- The vertical arm of a gantry loader; it lifts 150 kg through 610 mm.
- Datum: its lower end and its axis. A foot and tool plate add 45 mm below. A cap, 12 mm thick and 164 mm wide, is welded on top.
- Guide blocks sit at 696 and 876 mm when the ram is down, 86 and 266 when it is up. Each is 84 mm long.
- The drive pinion's axis is at 931 mm when down. Buffers allow 51 mm more downward travel and 39 upward, still guided and in mesh.
- Side rails: 23 mm wide, M6 every 60 mm, seats 96 mm apart.
- Rack, at the back: seat 49 mm from the axis, M6 every 125 mm on a line 32 left of it, and one 8 mm pin.
- Hoses and cables run down the inside.
- An emergency stop puts 1.5 kN sideways on the tool, hitting an end stop about 8 kN.
- 60 a year.

Length follows from the overrun: the pinion can reach 931 + 51 = 982 mm, so a 995 mm ram keeps its rack in mesh until the buffers are spent.

A square tube, 100 x 100 x 10 mm, is stiff both ways and leaves room inside for the lines. With 741 mm of overhang and 180 mm between the guide blocks, 1.5 kN bends it about 0.3 mm and 8 kN stresses it to some 70 MPa, so stiffness decides and plain S235 will do.

It is sawn from hollow section. After welding and stress relief, the seats are milled: 2 mm deep for the rails, so that they clean up even on a tube that is slightly small or bowed, and 1 mm for the rack. Each rail lies against a shoulder on the front side of its seat. The remaining 8 mm of wall holds the M6 threads. The rail seats stop 10 mm below the top, clear of the weld there. The rack's pin hole is blind, 7 mm deep.

The part in FreeCAD (millimetres):

```python
"""Ram."""

import FreeCAD as App
import Part
from FreeCAD import Vector

LEAD_IN = 0.5
PRESS = -0.03
REAMING, UNDER_REAMER = 0.2, 0.5  # the drill is so much smaller than the reamer, and goes so much deeper


def row(pitch, count, about=0):
    return [about + pitch * (k - (count - 1) / 2) for k in range(count)]


RAIL_25 = dict(w=23, screw=6, pitch=60, block=(48, 84, 36))  # ISO 12090 size 25, low square block
RACK_SCREW = 14
RACK_HOLE_PITCH = 125
RACK_DOWEL_D = 8
RACK_DOWEL_DEPTH = 7

Z_RAIL_HOLES = row(RAIL_25["pitch"], 16)
Z_RACK_HOLES = row(RACK_HOLE_PITCH, 7)
Z_RACK_DOWEL = RACK_HOLE_PITCH / 2
BOX_W = 200
SIDE_T = 16
Z_RACK_AT = -18
RAM = 100
RAM_R = 15
RAM_L = 995  # long enough to keep the rack in mesh until the buffers that end the downward travel are spent
RAM_WALL, RAM_SEAT, RAIL_SEAT_W, RACK_SEAT_TO = 10, 1, 26, -12
RAIL_SEAT_AT = BOX_W / 2 - SIDE_T - RAIL_25["block"][2]  # from the ram's axis: deep enough to clean up on a tube that is small, bowed and hollow-sided
RAIL_SEAT_TO, RAIL_SEAT_R = RAM_L - 10, 10  # the rail seats end short of the cap's weld
Z_RAIL_MID, Z_RACK_MID = 488, 588  # above the tube's lower end


def rounded(box, r, axis):
    """The box with its four edges along the axis rounded."""
    edges = [e for e in box.Edges if abs(e.tangentAt(e.FirstParameter).dot(axis)) > 0.99]
    return box.makeFillet(r, edges)


def reamed(d, depth, at, into):
    return [Part.makeCylinder(d / 2, depth, at, into),
            Part.makeCone(d / 2 + LEAD_IN, d / 2, LEAD_IN, at, into)]


def dowel_hole(d, depth, at, into):
    """Blind: the dowel is pressed down onto the step that the reamer leaves."""
    return reamed(d + PRESS, depth, at, into) + [
        Part.makeCylinder((d - REAMING) / 2, depth + UNDER_REAMER, at, into)]


def hollow(w, h, length, wall, r):
    z = Vector(0, 0, 1)
    outer = Part.makeBox(w, h, length, Vector(-w / 2, -h / 2, 0))
    inner = Part.makeBox(w - 2 * wall, h - 2 * wall, length, Vector(wall - w / 2, wall - h / 2, 0))
    return rounded(outer, r, z).cut(rounded(inner, r - wall, z))


seat = RAM / 2 - RAM_SEAT
ram = hollow(RAM, RAM, RAM_L, RAM_WALL, RAM_R)

# milled seats; each rail lies against the front shoulder of its own
seat_h = RAM_L + RAIL_SEAT_W
seat_cut = 2 * (RAM / 2 - RAIL_SEAT_AT)
for x in (-RAIL_SEAT_AT - seat_cut, RAIL_SEAT_AT):
    cutter = Part.makeBox(seat_cut, RAIL_SEAT_W, seat_h, Vector(x, -RAIL_25["w"] / 2, RAIL_SEAT_TO - seat_h))
    ram = ram.cut(rounded(cutter, RAIL_SEAT_R, Vector(1, 0, 0)))
ram = ram.cut(Part.makeBox(RAM / 2, 2 * RAM_SEAT, RAM_L, Vector(RACK_SEAT_TO - RAM / 2, seat, 0)))
ram = ram.removeSplitter()

holes = [Part.makeCylinder(RAIL_25["screw"] / 2, RAM_WALL,
                           Vector(side * RAIL_SEAT_AT, 0, Z_RAIL_MID + z), Vector(-side, 0, 0))
         for side in (-1, 1) for z in Z_RAIL_HOLES]
holes += [Part.makeCylinder(6 / 2, RAM_WALL,
                            Vector(Z_RACK_AT - RACK_SCREW, seat, Z_RACK_MID + z), Vector(0, -1, 0))
          for z in Z_RACK_HOLES]
ram = ram.cut(holes).removeSplitter()

for tool in dowel_hole(RACK_DOWEL_D, RACK_DOWEL_DEPTH,
                       Vector(Z_RACK_AT - RACK_SCREW, seat, Z_RACK_MID + Z_RACK_DOWEL), Vector(0, -1, 0)):
    ram = ram.cut(tool)

result = ram.removeSplitter()
Part.show(result)
```
